A cable harness rises through the middle of a robot's waist. Below the hollow shaft it has to be tied to something solid, so that its twisting length starts at a fixed point. Design that support.

Datum: the waist axis at the underside of the steel motor plate; x rearward, z up. The plate starts at x 13 and has two M4 threads at x 26, y ±6. The motor's flange begins at x 35.

The harness is 18 mm thick and crosses here nearly level, its middle at x −2. It is held by a cable tie 64 mm below the plate, which must not slip along the support.

Allow for a tug of 50 N on the harness in any direction. Indoors, with some grease about. 1,500 a year.

An angle does this: a foot under the plate and a leg down beside the harness. It is cut by laser from S235, bent once and zinc plated.

The leg's face stands at x 7, against the harness. The bend lies between x 7 and 13, just clear of the plate's edge, and the foot ends at x 34, 1 mm short of the motor's flange. If it ran on to x 35 the two would meet with no gap, and a flange slightly over size would push the holes off their threads.

A 50 N tug square to the leg acts 62.5 mm below the foot's middle. At 24 mm wide and 3 mm thick the foot sees 3,125 / 36 = 87 MPa. Across the two screw holes only 15 mm is left, and a tug toward the motor brings 3,125 / 22.5 = 139 MPa there, against a yield of 235. In 2 mm sheet it would be 195 MPa, and 313 across the holes, which is past yield; the tip would give more than three times as much.

Toward the tip the moment falls, so the leg tapers to 12 mm. Four millimetres from the end it has a neck, 7 mm wide and 6 long, that keeps the tie from sliding. The two screws sit side by side, as the foot is short.

The model, in CadQuery:

```python
"""Long cable bracket. The origin is on the leg's face, level with the foot's underside: x 7, z -3 from the brief's datum."""

import cadquery as cq

CLEAR = {4: 4.5}  # ISO 273
BRACKET_W = 12
BRACKET_NECK, BRACKET_TIE = (7, 6), 7  # width and length of the neck for the cable tie; its middle from the tip

leg, root, t = 68, 24, 3
holes = [(19, -6), (19, 6)]
foot = 27  # its foot stops 1 mm short of the motor's flange

# The foot, with two screw holes at +x
foot_plate = (
    cq.Workplane("XY", origin=(2 * t, 0, 0))
    .box(foot - 2 * t, root, t, centered=(False, True, False))
    .edges("|Z and >X")
    .fillet(1.5)
    .faces(">Z")
    .workplane(origin=(0, 0, t))
    .pushPoints(holes)
    .hole(CLEAR[4])
)

# The bend between the foot and the leg
bend = (
    cq.Workplane("YZ", origin=(2 * t, 0, 0))
    .center(0, t / 2)
    .rect(root, t)
    .revolve(90, (0, -1.5 * t, 0), (-1, -1.5 * t, 0))
)

# The leg tapers to a neck for the cable tie near its other end
side = [
    (BRACKET_W / 2, -leg),
    (BRACKET_W / 2, 2 * BRACKET_TIE - leg),
    (root / 2, -14),
    (root / 2, -t),
]
neck_y = (BRACKET_W + BRACKET_NECK[0]) / 2
notches = (
    cq.Workplane("YZ")
    .pushPoints([(-neck_y, BRACKET_TIE - leg), (neck_y, BRACKET_TIE - leg)])
    .rect(BRACKET_W, BRACKET_NECK[1])
    .extrude(t)
    .edges("|X")
    .fillet(1)
)
leg_plate = (
    cq.Workplane("YZ")
    .polyline(side + [(-y, z) for y, z in side[::-1]])
    .close()
    .extrude(t)
    .edges("|X and (not >Z)")
    .fillet(1.5)
    .cut(notches)
)

result = foot_plate.union(bend).union(leg_plate)
```
